Inside a tubular camera pod, a bracket has to hold a camera of up to 1 kg behind the window and come out together with the front cap, with shocks of 5 g; a robot has two such pods, so 300 are needed a year. Measured from the pod's centre, the cap's back face lies 129.4 mm forward and has M4 threads 52 mm to each side and 8 up, the camera's base lies 30 mm below the axis with its 1/4-20 thread 88 mm forward and an M3 thread 20 mm behind that, and the view to the window needs 60 mm of free width. The lens, up to 50 mm across and centred 2 mm above the axis, reaches 144 mm forward, past the cap's back face. The pod's floor is 63 mm below the axis, where in half the pods an M4 screw comes up at the centre, and its inside is 118 mm wide, with lower corners that slope at 45° from 30 mm below the axis and leave 52 mm of flat floor.

The camera needs a firm base that leaves the front open, so I bend one strip of 1.9 mm 5052 sheet three times. An upright flange screws to the cap, a level shelf carries the camera, and a leg steps down to a foot on the pod's floor.

The flange is 113 mm wide with a 66 mm opening for the view. A 50 mm lens has its underside 23 mm below the axis, and with the opening's lower edge at that height it could bear on the edge and lift the camera off the shelf. So the opening goes down to 24 mm below the axis, which gives the lens 1 mm of clearance and leaves 4 mm of flat sheet above the bend. In a pod without the floor screw, a 5 g rebound puts 49 N × 41 mm = 2 N m on the two uprights beside that opening, together 38 mm wide at their screw holes. That is about 89 MPa, below yield, so the flange holds the camera alone. The foot takes the downward shocks, and has a hole for a pressed-in M4 nut where the screw is used.

Behind the flange the shelf narrows to 60 mm at the camera and 44 at the leg, which leaves room for cables. The second screw hole, 20 mm behind the first, stops the camera from turning on its thread.

CAD program (CadQuery, mm):

```python
"""Camera sled."""

import cadquery as cq

SIDES = (-1, 1)
T19 = 1.9
BEND_R = {T19: 2}
CLEAR = {2: 2.4, 3: 3.4, 4: 4.5, 5: 5.5, 6: 6.6, 8: 9}
CLINCH_HOLE = {3: 4.2, 4: 5.4, 5: 6.4}
POD = 134
POD_L = 320
POD_WALL = 4
CAP_T = 5
POD_GASKET = 1.6
SPIGOT = 24
CAP_DEPTH = CAP_T + POD_GASKET + SPIGOT
SLED_Z, SLED_SCREW, SLED_WING, CAMERA_Y = -30, (52, 8), 56.5, -88
CAMERA_PIN = 20  # a second screw, so far behind the tripod thread, keeps the camera's aim
SLED_FRONT, SLED_HALF = CAP_DEPTH - POD_L / 2, 30
POD_FLOOR = POD_WALL - POD / 2


def make_camera_sled():
    # the bent sheet: near face, then far face, in y and z
    near = [(SLED_FRONT, SLED_SCREW[1] + 7), (SLED_FRONT, SLED_Z - T19), (-14, SLED_Z - T19), (-14, POD_FLOOR), (9, POD_FLOOR)]
    far = [(SLED_FRONT + T19, SLED_SCREW[1] + 7), (SLED_FRONT + T19, SLED_Z), (-14 + T19, SLED_Z), (-14 + T19, POD_FLOOR + T19), (9, POD_FLOOR + T19)]
    sled = cq.Workplane("YZ").polyline(near + far[::-1]).close().extrude(SLED_WING, both=True)

    # bends: inside radius, and outside radius one sheet larger
    inside, outside = (far[1], near[2], far[3]), (near[1], far[2], near[3])
    for corners, r in ((inside, BEND_R[T19]), (outside, BEND_R[T19] + T19)):
        for y, z in corners:
            sled = sled.edges(cq.selectors.NearestToPointSelector((0, y, z))).fillet(r)

    # clears a 50 mm lens by 1
    window = (
        cq.Workplane("XZ", origin=(0, SLED_FRONT + T19, 0))
        .moveTo(-SLED_HALF - 3, SLED_Z + 6)
        .lineTo(SLED_HALF + 3, SLED_Z + 6)
        .lineTo(SLED_HALF + 3, 30)
        .lineTo(-SLED_HALF - 3, 30)
        .close()
        .extrude(T19)
        .edges("|Y")
        .fillet(2)
    )
    sled = sled.cut(window)

    for s in SIDES:
        waste = (
            cq.Workplane("XY")
            .polyline([(s * 70, SLED_FRONT + 12), (s * SLED_WING, SLED_FRONT + 12), (s * SLED_HALF, CAMERA_Y), (s * 22, -24), (s * 22, 20), (s * 70, 20)])
            .close()
            .extrude(-POD)
        )
        sled = sled.cut(waste)

    for d, y in ((6.5, CAMERA_Y), (3.2, CAMERA_Y + CAMERA_PIN), (CLINCH_HOLE[4], 0)):
        sled = sled.copyWorkplane(cq.Workplane("XY")).pushPoints([(0, y)]).hole(d)

    return (
        sled.copyWorkplane(cq.Workplane("XZ", origin=(0, SLED_FRONT, 0)))
        .pushPoints([(s * SLED_SCREW[0], SLED_SCREW[1]) for s in SIDES])
        .hole(CLEAR[4])
    )


result = make_camera_sled()
```
